This plate carries a pressure gauge's movement and stops the pressure tube's tip at 1.2 MPa, so that surges spare the gears. Seen from the front, x right, y up, from the pointer shaft:

- **Seat:** a flat socket face behind, from y = -41.8 to -16 and at least 11 mm wide, with M3 threads at (0, -21) and (0, -37) for screws with 5.6 mm heads.
- **Pivots:** 1.95 mm, 1 mm long, at (0, 0) and (20.85, -10.62).
- **Pillars:** 2.5 mm tenons at (-6, 10) and (19.74, 0.32).
- **Tip:** an upright face 3.5 mm wide. At 1.2 MPa it is centred at (31.0, 13.1), lies 29 degrees anticlockwise from x and pushes up and left, I estimate with no more than 10 N.
- **Room:** the tube's end cap is 0.7 mm behind the seat plane, the sector 2.6 mm in front. Keep out of x above 28 with y below 11, where the link moves.

Dry or in glycerine, -60 to +60 °C. 60,000 a year.

Everything here lies in one plane, so a flat blank does it all: brass C260, 1.6 mm thick, pierced and blanked in one stroke. Brass also makes a good bearing for slow pivots.

The two bearing holes are 2.0 mm, for 0.05 mm of play, and are reamed in one jig. Their distance, 23.4 mm, sets the mesh of the gears, and a press alone would not hold it closely enough.

A strip 11 mm wide runs down the socket face and takes both screws in 3.1 mm holes, 16 mm apart. From there the plate widens to reach the sector's bearing and the pillars, whose tenons pass through 2.6 mm holes.

The stop is a finger of the same blank, so it costs no extra part. Its edge lies at 29 degrees and meets the tip's face squarely. It is 4.5 mm wide at its root, 6.3 mm from the middle of the contact. 10 N in the plane of the plate gives 10 x 6.3 / (1.6 x 4.5²/6) = 12 MPa, so the finger hardly bends.

The model, in CadQuery:

```python
"""Back plate. Its finger stops the tube's tip at 1.2 MPa, so that a surge loads neither teeth nor pointer."""

from math import asin, cos, degrees, radians, sin
import cadquery as cq

PLATE_SCREWS = [(0, -21), (0, -37)]
PLATE_HOLE = 3.1
TUBE_R = 32
TUBE_START = 248
TUBE_ARC = 225
TIP_L = 4
OPENING = 5
OVERLOAD = 1.2
SOLDER = 0.1
PLATE_T = 1.6
MODULE = 0.3
PINION_TEETH = 12
SECTOR_TEETH = 144
PIVOT_D = 2
FAN = (-38.75, 13.75)
ARBOR_ANGLE = -27
UNDERRUN = 8
BANKING_R = 11
PILLAR_D = 4
TENON_D = 2.5
RIVET_PLAY = 0.1
HAIR_T = 0.1
HAIR_R = 3.3
HAIR_STEP = 0.4
HALF_TURNS = 12
HAIR_TAIL = 10
WRAP_R = PILLAR_D / 2 + HAIR_T


def polar(r, angle):
    return cq.Vector(r * cos(radians(angle)), r * sin(radians(angle)), 0)


CAP = cq.Location((0, 0, 0), (0, 0, 1), TUBE_START - TUBE_ARC) * cq.Location((TUBE_R, -TIP_L - SOLDER, 0))
POLE = polar(TUBE_R * sin(radians(TUBE_ARC / 2)) / radians(TUBE_ARC / 2), TUBE_START - TUBE_ARC / 2)  # the centroid of the C
TIP_STOP = cq.Location(POLE, (0, 0, 1), OVERLOAD * OPENING) * cq.Location(POLE * -1) * CAP  # the end piece at overload
ARBOR = polar(MODULE * (PINION_TEETH + SECTOR_TEETH) / 2, ARBOR_ANGLE)
HAIR_END = cq.Vector(-HAIR_R - HAIR_STEP * HALF_TURNS, HAIR_TAIL, 0)
BANKING_ANGLE = ARBOR_ANGLE + 180 + FAN[0] - UNDERRUN - degrees(asin(PILLAR_D / 2 / BANKING_R))
PILLARS = [HAIR_END + cq.Vector(WRAP_R, 0, 0), ARBOR + polar(BANKING_R, BANKING_ANGLE)]


def plate(side, foot, bearing_d):
    """A movement plate; side and foot list the corners (x, y, radius) toward the tube's tip and round its screws."""
    corners = [(10, -15, 3), (25.5, -15, 4), *side, (4, 4.5, 6), (-4, 14, 4), (-12, 14, 4), (-12, 4, 4), *foot]
    blank = cq.Workplane("XY").polyline([(x, y) for x, y, r in corners]).close().extrude(PLATE_T)
    for x, y, r in corners:
        blank = blank.edges("|Z").edges(cq.selectors.NearestToPointSelector((x, y, PLATE_T / 2))).fillet(r)
    return (
        blank.faces(">Z")
        .workplane(origin=(0, 0, 0))
        .pushPoints([(0, 0)])
        .hole(bearing_d)
        .pushPoints([(ARBOR.x, ARBOR.y)])
        .hole(PIVOT_D)
        .pushPoints([(p.x, p.y) for p in PILLARS])
        .hole(TENON_D + RIVET_PLAY)
    )


finger = [(TIP_STOP * cq.Location((x, y, 0))).toTuple()[0] for x, y in ((-6.3, 0), (3, 0), (3, 4))]
back = (
    plate([(x, y, 1) for x, y, z in finger], [(-5.5, -8, 6), (-5.5, -41.5, 4), (5.5, -41.5, 4), (5.5, -19, 3)], PIVOT_D)
    .pushPoints(PLATE_SCREWS)
    .hole(PLATE_HOLE)
)

result = back
```
